Two upright plates guard the camera of a quadcopter, and this piece locks them to the frame at deck level. The plates are 2 mm thick with inner faces 14 mm either side of the centre line, where cage screws clamp them on a 28 mm post between them. Each has a slot 7.45 mm long, from x -34.975 to -27.525 mm (x aft from the craft's centre), whose lower edge is 20.05 mm and upper edge 22.25 mm above the floor. Two 5 mm posts with M3 threads end 20 mm above the floor at (-26.5, ±8.5). The deck lies on top, 22 mm above the floor, and its screws pass through to the posts. Crash loads must not rattle the plates loose. 300 a year.

Between the post tops at 20 mm and the deck at 22 mm there is room for 2 mm of sheet, so I rout it from phenolic laminate in one set-up.

A tab on each side reaches through its slot to the outer face of the camera plate. The tab is 7.5 mm long in a 7.45 mm slot and presses in without shake, with 0.5 mm lead-ins at the corners. The slot's lower edge sits 0.05 mm above the posts. When the deck screws pull this plate on to the posts, its tabs therefore push both camera plates down on the floor, so no extra screws are needed.

Shoulders at y ±14.05 leave the cage screws something to draw against. Behind each tab a 1.8 mm relief clears the corner that a round cutter can't reach. Two 3.2 mm holes pass the deck screws.

CAD program (build123d, mm):

```python
"""Front cage plate. Lies under the nose of the top plate. The front deck screws draw it on its standoffs, and its tabs then clamp the camera plates down on the bottom plate, which is the floor. z = 0 is this plate's underside, 20 mm above the floor."""

from build123d import *

PLATE_T = 2  # this plate and the camera plates
RELIEF_D = 1.8  # corner reliefs of tabs and slots, for a 1.5 mm cutter
TAB_LEAD = 0.5
NIP = 0.05  # the cage screws draw the camera plates on the shoulders, and the front deck screws draw them down on the bottom plate
M3_HOLE = 3.2
FRONT_POST = (-26.5, 8.5)
CAGE_W = 28  # between the inner faces of the camera plates
DECK_TAB = (-35, -27.5)
HALF_GAP = CAGE_W / 2 + NIP  # the shoulders
TAB_END = CAGE_W / 2 + PLATE_T
CAGE_PLATE_EDGE = [(DECK_TAB[0], TAB_END, TAB_LEAD), (DECK_TAB[1], TAB_END, TAB_LEAD), (DECK_TAB[1], HALF_GAP, 0), (-22, HALF_GAP, 1.5)]


def pair(*places):
    """Each place and its mirror about the centre line."""
    return [(x, side * y) for x, y in places for side in (1, -1)]


def flipped(corners):
    return [(x, -y, r) for x, y, r in reversed(corners)]


def whole(half):
    """A symmetric outline from its half at +y."""
    return half + flipped([corner for corner in half if corner[1]])


def nearest(shape, place):
    return shape.vertices().sort_by_distance((*place[:2], 0))[0]


def outline(corners):
    """A polygon whose corners each have a radius."""
    area = sum(a[0] * b[1] - a[1] * b[0] for a, b in zip(corners, corners[1:] + corners[:1]))
    with BuildSketch(mode=Mode.PRIVATE) as sketch:
        Polygon(*[corner[:2] for corner in (corners if area > 0 else corners[::-1])], align=None)
        for corner in corners:
            if corner[2]:
                fillet(nearest(sketch, corner), corner[2])
    return sketch.sketch


with BuildPart() as plate:
    with BuildSketch():
        add(outline(whole(CAGE_PLATE_EDGE)))
        with Locations(*pair((DECK_TAB[1] + RELIEF_D / 2, HALF_GAP))):
            Circle(RELIEF_D / 2, mode=Mode.SUBTRACT)
        with Locations(*pair(FRONT_POST)):
            Circle(M3_HOLE / 2, mode=Mode.SUBTRACT)
    extrude(amount=PLATE_T)

result = plate.part
```
